This is the fixed base of a floor-standing test table, 20 a year for a dry room, and it carries up to 290 kg of turning machine and 150 N m about the vertical. Measured up from its underside, it rests on three steel pads whose 18 mm pins, 7 mm high, stand at radius 338 mm and 120° apart, each with an M8 thread to hold it down from above; a drive housing with a 420 mm flange, a 364 mm pilot and twelve M10 screws on a 396 mm circle hangs in it from a face at 118 mm, and a turning disc 720 mm across passes at 120 mm. It also takes a 260 × 78 mm socket panel at the rear, centred 55 mm up, four M16 lifting eyes at 73 mm, and a switch flag at the rear top edge; the base itself may be up to 800 mm across. Leads run from the panel in to the drive housing, and an M6 earth stud passes the panel into the casting. From below, 2 mm sheet covers close the middle, with six M5 screws on a 414 mm circle, and the space behind the panel, with four more.

The base must be stiff, heavy and low, so it is cast iron; a loose sand pattern suits 20 a year. It is cast face down, which puts the soundest metal at the face that carries the drive.

It is 720 mm across and 118 mm high, which leaves 2 mm under the turning disc. Rim and top are 15 mm thick, with six 12 mm ribs running from the rim to a hub ring. The ring opens from 364 mm at the pilot to 400 mm below, leaving 28 mm of depth for the M10 threads and room round the housing for leads.

Over each pad a 60 × 60 mm pocket, 45 mm deep, opens in the rim, so the hold-down bolt goes in from the side. Its floor is 13 mm thick; the 7.5 mm pin seat leaves 5.5 mm under the bolt. The seats are 18.5 mm wide and chamfered, to find the pins as the base is lowered. Bosses back the eye threads. Six dimpled holes on a 560 mm circle clamp the casting for machining.

The model, in CadQuery:

```python
"""Base. Heights (z) are above the floor; the base's underside is at z = 42."""

import math
import cadquery as cq

THREAD_PITCH = {3: 0.5, 4: 0.7, 5: 0.8, 6: 1, 8: 1.25, 10: 1.5, 12: 1.75, 16: 2}
TAP_DRILL = {3: 2.5, 4: 3.3, 5: 4.2, 6: 5, 8: 6.8, 10: 8.5, 12: 10.2, 16: 14}
CLEARANCE = {3: 3.4, 4: 4.5, 5: 5.5, 6: 6.6, 8: 9, 10: 11}
WASHER_8 = (8.4, 16, 1.6)
DRILL_POINT = 0.3  # of a 118 degree drill, times its diameter
CAST_FILLET = 5
POCKET_FLOOR_R = 3


class Screws:
    """A set of screws. Their heads bear at z = seat and look toward +z (way 1) or -z; they pass grip before they take thread."""

    def __init__(self, size, length, spots, seat, grip, way=1):
        self.size = size
        self.length = length
        self.spots = spots
        self.seat = seat
        self.grip = grip
        self.way = way

    def places(self, depth=0):
        return [upright(x, y, self.seat - self.way * depth, self.way) for x, y in self.spots]


def upright(x, y, z, way=1):
    """A place whose z looks up (way 1) or down (way -1)."""
    return cq.Plane((x, y, z), (1, 0, 0), (0, 0, way)).location


def polar(radius, angle):
    return radius * math.cos(math.radians(angle)), radius * math.sin(math.radians(angle))


def ring_of(count, diameter, start=0):
    return [polar(diameter / 2, start + 360 * k / count) for k in range(count)]


def corners(x, y):
    return [(x, y), (-x, y), (-x, -y), (x, -y)]


FOOT_ANGLES = (180, 300, 60)
PAD_PIN_D = 18
PAD_PIN_H = 7
PAD_PIN_PLAY = 0.5
PAD_PIN_RADIUS = 338
BASE_D, BASE_BOTTOM, BASE_TOP = 720, 42, 160
BASE_WALL, BASE_RIB, BASE_RIBS = 15, 12, 6
BASE_HUB_D, BASE_HUB_BORE, BASE_SEAT_BOTTOM = 428, 400, 132
CLAMP_SPOTS, CLAMP_HOLE_D, CLAMP_DIMPLE = ring_of(6, 560, 30), 6.6, (24, 6)  # they hold the casting for machining
POCKET_W, POCKET_H, POCKET_DEPTH, POCKET_FLOOR, POCKET_R = 60, 60, 45, 55, 5
PIN_SEAT_D, PIN_SEAT_DEPTH, PIN_SEAT_CHAMFER = PAD_PIN_D + PAD_PIN_PLAY, PAD_PIN_H + 0.5, 1
HOLD_DOWN_SEAT = POCKET_FLOOR + WASHER_8[2]
HOLD_DOWNS = Screws(8, 16, [polar(PAD_PIN_RADIUS, angle) for angle in FOOT_ANGLES], HOLD_DOWN_SEAT, HOLD_DOWN_SEAT - BASE_BOTTOM - PAD_PIN_H)
LIFT_ANGLES, LIFT_THREAD = (45, 135, 225, 315), 16
EYE_Z, EYE_SEAT_D, EYE_SEAT_DEPTH, EYE_SHANK = 115, 38, 1, 27
LIFT_BOSS_W, LIFT_BOSS_DEPTH = 40, 48
PANEL_W, PANEL_H, PANEL_T, PANEL_Y, PANEL_Z = 260, 78, 3, 325, 97
PANEL_WINDOW = (226, 56)
PANEL_SCREWS = Screws(5, 10, corners(122, 31), PANEL_T, PANEL_T)
EARTH_STUD = Screws(6, 32, [(121, 0)], 20, 20)  # in the casting, for the fixed earth wire of the installation
HUB_NOTCH_W, HUB_NOTCH_TOP = 170, 95
BOTTOM_COVER_T = 2
BOTTOM_SCREWS = Screws(5, 12, ring_of(6, 414), BASE_BOTTOM - BOTTOM_COVER_T, BOTTOM_COVER_T, -1)  # a spanner reaches them under the standing base
TERMINAL_RIBS = (60, 120)
TERMINAL_SCREWS = Screws(5, 12, [polar(235, angle) for angle in TERMINAL_RIBS] + [(-60, 335), (60, 335)], BASE_BOTTOM - BOTTOM_COVER_T, BOTTOM_COVER_T, -1)
FLAG_FLAT_Y = 359.5
FLAG_FLAT_H = 16
AZ_FLAG_Z = 153
AZ_PILOT_D = 364
AZ_FLANGE_TOP = 176
AZ_HOUSING_SCREWS = Screws(10, 30, ring_of(12, 396, 15), AZ_FLANGE_TOP, AZ_FLANGE_TOP - BASE_TOP)
BAR_SCREWS = Screws(5, 16, ring_of(2, 28), 3, 3)


def radial(angle, radius, height):
    """A frame on an upright round wall: z outward, y up."""
    return cq.Plane((*polar(radius, angle), height), (*polar(1, angle + 90), 0), (*polar(1, angle), 0)).location


def to_rear(y, z):
    """A frame on the rear: z outward, y up."""
    return cq.Plane((0, y, z), (-1, 0, 0), (0, 1, 0)).location


PANEL_SEAT = to_rear(PANEL_Y, PANEL_Z)
AZ_FLAG_SEAT = to_rear(FLAG_FLAT_Y, AZ_FLAG_Z)


def copies(tool, places):
    """The same tool at each of the places."""
    return cq.Compound.makeCompound([tool.moved(place) for place in places])


def hole_form(*outline):
    """What a drill, tap or countersink takes out: (diameter, z) from the mouth down."""
    points = [(0, outline[0][1])] + [(d / 2, z) for d, z in outline]
    if outline[-1][0]:
        points.append((0, outline[-1][1]))
    return cq.Workplane("XZ").polyline(points).close().revolve(360, (0, 0, 0), (0, 1, 0)).val()


def tapped_hole(size, engaged):
    """Tapped two pitches past the screw's tip, and drilled two more."""
    pilot, thread = TAP_DRILL[size], -engaged - 2 * THREAD_PITCH[size]
    floor = thread - 2 * THREAD_PITCH[size]
    return hole_form((size, 0), (size, thread), (pilot, thread), (pilot, floor), (0, floor - DRILL_POINT * pilot))


def tapped_holes(screws, frame=cq.Location(), through=0):
    """The threads for a set of screws: blind, or through a wall of that thickness."""
    if through:
        hole = hole_form((screws.size, 0), (screws.size, -through))
    else:
        hole = tapped_hole(screws.size, screws.length - screws.grip)
    return copies(hole, [frame * place for place in screws.places(screws.grip)])


def clearance_holes(screws):
    """The plain holes that a set of screws passes."""
    d = CLEARANCE[screws.size]
    return copies(hole_form((d, 0), (d, -screws.grip)), screws.places())


def slab(width, height, depth, radius, y=0):
    """A block with rounded corners, centred on (0, y)."""
    return cq.Workplane("XY").center(0, y).rect(width, height).extrude(depth).edges("|Z").fillet(radius)


def cored_pocket(width, height, depth):
    """A pocket that rises from its floor, whose edges are rounded."""
    return slab(width, height, depth, POCKET_R).edges("<Z").fillet(POCKET_FLOOR_R).val()


def base_room():
    """The open underside of the base, between its hub, ribs and bosses."""
    radius, roof = BASE_D / 2, BASE_TOP - BASE_WALL
    height = roof - BASE_BOTTOM
    floor = (0, 0, BASE_BOTTOM)

    ribs = cq.Workplane("XY", origin=floor).polarArray(radius, 0, 360, BASE_RIBS).rect(radius, BASE_RIB).extrude(height)
    feet = (
        cq.Workplane("XY", origin=floor)
        .polarArray(radius, FOOT_ANGLES[0], 360, len(FOOT_ANGLES))
        .rect(2 * (POCKET_DEPTH + BASE_WALL), POCKET_W + 2 * BASE_WALL)
        .extrude(height)
        .edges("|Z")
        .fillet(BASE_WALL)
    )
    panel_wall = (
        cq.Workplane("XY", origin=floor)
        .center(0, radius)
        .rect(radius - BASE_WALL, 2 * (radius - PANEL_Y + BASE_WALL))
        .extrude(height)
    )
    cells = (
        cq.Workplane("XY", origin=floor)
        .circle(radius - BASE_WALL)
        .circle(BASE_HUB_D / 2)
        .extrude(height)
        .cut(ribs)
        .cut(feet)
        .cut(panel_wall)
    )

    # the corners of the cells are rounded, as a cored cell wants
    room = (
        cq.Workplane("XY", origin=(0, 0, roof))
        .add(cells.faces(">Z").wires())
        .toPending()
        .offset2D(-(CAST_FILLET + 1))
        .offset2D(CAST_FILLET + 1)
        .extrude(-height)
        .edges(">Z")
        .fillet(CAST_FILLET)
    )

    boss = slab(LIFT_BOSS_W, 2 * LIFT_BOSS_W, -LIFT_BOSS_DEPTH, LIFT_BOSS_W / 2 - 1, LIFT_BOSS_W / 2).val()
    room = room.cut(copies(boss, [radial(angle, radius, EYE_Z) for angle in LIFT_ANGLES]))

    hub = (
        cq.Workplane("XY", origin=floor)
        .circle(BASE_HUB_BORE / 2)
        .extrude(BASE_SEAT_BOTTOM - BASE_BOTTOM)
        .edges(">Z")
        .fillet(CAST_FILLET)
    )
    notch = (
        cq.Workplane("XY", origin=floor)
        .center(0, BASE_HUB_D / 2 - BASE_WALL)
        .rect(HUB_NOTCH_W, 4 * BASE_WALL)
        .extrude(HUB_NOTCH_TOP - BASE_BOTTOM)
    )
    return room.union(hub).union(notch)


base = (
    cq.Workplane("XY", origin=(0, 0, BASE_BOTTOM))
    .circle(BASE_D / 2)
    .circle(AZ_PILOT_D / 2)
    .extrude(BASE_TOP - BASE_BOTTOM)
    .cut(base_room())
)

# The cored pockets over the feet and the seat of the socket panel, carried on past the wall
foot_pocket = cored_pocket(POCKET_W, POCKET_H, POCKET_DEPTH + 1)
base = base.cut(copies(foot_pocket, [radial(angle, BASE_D / 2 - POCKET_DEPTH, POCKET_FLOOR + POCKET_H / 2) for angle in FOOT_ANGLES]))
panel_pocket = cored_pocket(PANEL_W + 7, PANEL_H + 7, BASE_D / 2 - PANEL_Y + 1)
base = base.cut(copies(panel_pocket, [PANEL_SEAT]))
panel_window = slab(*PANEL_WINDOW, -BASE_WALL, POCKET_R).val()
base = base.cut(copies(panel_window, [PANEL_SEAT]))

dimple_d, dimple_depth = CLAMP_DIMPLE
clamp_hole = hole_form(
    (dimple_d + dimple_depth, 0),
    (dimple_d, -dimple_depth),
    (CLAMP_HOLE_D, -dimple_depth),
    (CLAMP_HOLE_D, -BASE_WALL),
)
base = base.cut(copies(clamp_hole, [upright(x, y, BASE_TOP) for x, y in CLAMP_SPOTS]))

flag_flat = (
    cq.Workplane("XY", origin=(0, FLAG_FLAT_Y, BASE_TOP - FLAG_FLAT_H))
    .box(PANEL_W, BASE_WALL, FLAG_FLAT_H, centered=(True, False, False))
)
base = base.cut(flag_flat)

pin_seat = hole_form((PIN_SEAT_D + 2 * PIN_SEAT_CHAMFER, 0), (PIN_SEAT_D, -PIN_SEAT_CHAMFER), (PIN_SEAT_D, -PIN_SEAT_DEPTH))
base = base.cut(copies(pin_seat, [upright(x, y, BASE_BOTTOM, -1) for x, y in HOLD_DOWNS.spots]))
base = base.cut(clearance_holes(HOLD_DOWNS))

eye_places = [radial(angle, BASE_D / 2 - EYE_SEAT_DEPTH, EYE_Z) for angle in LIFT_ANGLES]
eye_seat = cq.Workplane("XY").circle(EYE_SEAT_D / 2).extrude(BASE_WALL).val()
base = base.cut(copies(eye_seat, eye_places))
base = base.cut(copies(tapped_hole(LIFT_THREAD, EYE_SHANK), eye_places))

base = (
    base.cut(tapped_holes(AZ_HOUSING_SCREWS))
    .cut(tapped_holes(BOTTOM_SCREWS))
    .cut(tapped_holes(TERMINAL_SCREWS))
    .cut(tapped_holes(PANEL_SCREWS, PANEL_SEAT))
    .cut(tapped_holes(EARTH_STUD, PANEL_SEAT, through=BASE_WALL))
    .cut(tapped_holes(BAR_SCREWS, AZ_FLAG_SEAT))
)

result = base
```
